A grill's rear burner burns gas on the front of three ceramic tiles. Design the box behind them, which spreads the gas and air mixture. Its two end plates are separate parts.

Datum: the back of the front clamping frame, at the middle of the tiles; depths run backwards.

- The tiles and their packing form a block 420 x 63 mm. A 1 mm seat plate behind them has its back at 15 mm.
- The mixture comes from below through a 40 x 20 mm tube, its axis at 28.5 mm, in the middle of the length.
- The frame is held by six 4.8 mm tapping screws, 0 and 190 mm to either side and 41 mm above and below the middle.
- There is 44 mm of room behind the datum.
- The tiles' faces reach 850 °C; no mixture may leak out.
- 2,000 a year.

Every seam of this box could leak, so I fold top, back, bottom and both flanges from one 1 mm sheet of 304. Four bends make a channel with flanges. The ends, the mixer tube and the whole edge of the seat plate remain to be welded gas-tight. The seat counts as much as the ends: the flanges meet the frame without a gasket, so mixture that got round the seat would escape there. Laser and press brake need no special tool at 2,000 a year.

Inside, the channel is 63 mm high and 420 mm long, to take the tile block and the seat. It is 43 mm deep overall, which uses the room of 44 mm. Behind the seat this leaves a chamber 27 mm deep, so the 20 mm mixer tube enters with about 3.5 mm to spare before and behind it.

The tube's opening is 40.2 x 20.2 mm, a close fit for a weld all round. The flanges are 16.5 mm wide, with the six 3.7 mm pilot holes near their middle, where the tapping screws cut their own thread.

The model, in CadQuery:

```python
"""Plenum."""

import cadquery as cq

T = 1.0
PILOT = 3.7
TILE = (138, 60, 12)
TILE_JOINT = 1.5
TILE_PITCH = TILE[0] + TILE_JOINT
TILES_L, TILES_H = 3 * TILE_PITCH + TILE_JOINT, TILE[1] + 2 * TILE_JOINT
FRAME_FIX = [(x, z) for x in (-190, 0, 190) for z in (-41, 41)]
PLENUM_D = 43
PLENUM_FLANGE = 49
MIXER = (40, 20)
MIXER_Y = 28.5

BEND = max(T, 1)  # inner bend radius
OUTER = BEND + T
WALL = TILES_H / 2 + T

# Lower half of the folded sheet, mirrored to the full hat section
plenum = (
    cq.Workplane("YZ")
    .moveTo(0, -PLENUM_FLANGE)
    .lineTo(T, -PLENUM_FLANGE)
    .lineTo(T, -WALL - BEND)
    .tangentArcPoint((BEND, BEND))
    .lineTo(PLENUM_D - OUTER, -WALL)
    .tangentArcPoint((OUTER, OUTER))
    .lineTo(PLENUM_D, 0)
    .lineTo(PLENUM_D - T, 0)
    .lineTo(PLENUM_D - T, -WALL + OUTER)
    .tangentArcPoint((-BEND, -BEND))
    .lineTo(OUTER, -WALL + T)
    .tangentArcPoint((-OUTER, -OUTER))
    .close()
    .extrude(TILES_L / 2, both=True)
    .mirror("XY", union=True)
)

# Mixer opening in the lower wall
mixer = (
    cq.Workplane("XY", origin=(0, MIXER_Y, -TILES_H))
    .box(MIXER[0] + 0.2, MIXER[1] + 0.2, TILES_H, centered=(True, True, False))
    .edges("|Z")
    .fillet(2)
)

# Pilot holes in the flanges
pilots = cq.Workplane("XZ").pushPoints(FRAME_FIX).circle(PILOT / 2).extrude(-T)

result = plenum.cut(mixer).cut(pilots)
```
